On a drone's propeller, two blades turn on posts of the hub. This part closes the posts' free ends so the blades cannot slip off.
Heights are from the outer face of the blades' eyes.
- The posts are 3.2 mm across, 17 mm apart, and end at 0.6 mm. Each is cored for a 1.4 × 5 mm tapping screw with a head 2.7 mm across.
- The eyes are 7 mm across and must turn freely.
- The hub's middle and the shaft's end lie level with the datum.
- Each blade pulls outward with about 22 N at full speed, and half of that reaches this end of its post.
- Users take it off with a small screwdriver to change a blade.
- 400,000 a year; it spins in the open at 7,200 rpm.

If the posts were held only at the hub, the blades' pull would bend them outward. This part ties their free ends together as well as closing them. It is a PA6 bar with round ends, 24.4 mm long, 7.4 mm wide and 1.8 mm thick. With 11 N at each post and about 9 mm² left at the screw holes, the stress is little over 1 MPa.

Seats 3.3 mm across and 0.5 mm deep take the posts' ends. The screws then press the bar against the posts and not against the blades, which keep 0.1 mm of play on each side. Each seat has a small lead-in, so the bar finds both posts at once. Under each screw's head 1.3 mm of plastic remains, with a 1.6 mm hole.

The outer edge is rounded by 0.7 mm, since this side spins in the open. The bar is symmetrical, so it fits either way round.

The part in CadQuery (millimetres):

```python
"""Clamp plate. The outer face of the blades' eyes lies at z = -35, and heights from it run toward -z."""

import cadquery as cq

SCREW_CLEAR = 1.6
PIVOT_R, BLADE_Z = 8.5, -33.5
EYE_D, EYE_THICK, BLADE_POST = 7, 3, 3.2
HUB_WIDE = EYE_D + 0.4
PLATE_THICK, POST_SEAT = 1.8, 0.5  # the hub's posts enter the clamp plate so far

PIVOTS = [(PIVOT_R, 0), (-PIVOT_R, 0)]
PLATE_FACE = BLADE_Z - EYE_THICK / 2 - 0.1

plate = (
    cq.Workplane("XY", origin=(0, 0, PLATE_FACE))
    .slot2D(2 * PIVOT_R + HUB_WIDE, HUB_WIDE)
    .extrude(-PLATE_THICK)
    .faces("<Z")
    .edges()
    .fillet(0.7)
)
plate = (
    plate.faces(">Z")
    .workplane(origin=(0, 0, PLATE_FACE))
    .pushPoints(PIVOTS)
    .cboreHole(SCREW_CLEAR, BLADE_POST + 0.1, POST_SEAT)
)

# Chamfers at the mouths of the post seats
plate = plate.faces(">Z").edges("%CIRCLE").edges(cq.selectors.RadiusNthSelector(0)).chamfer(0.2)

result = plate
```
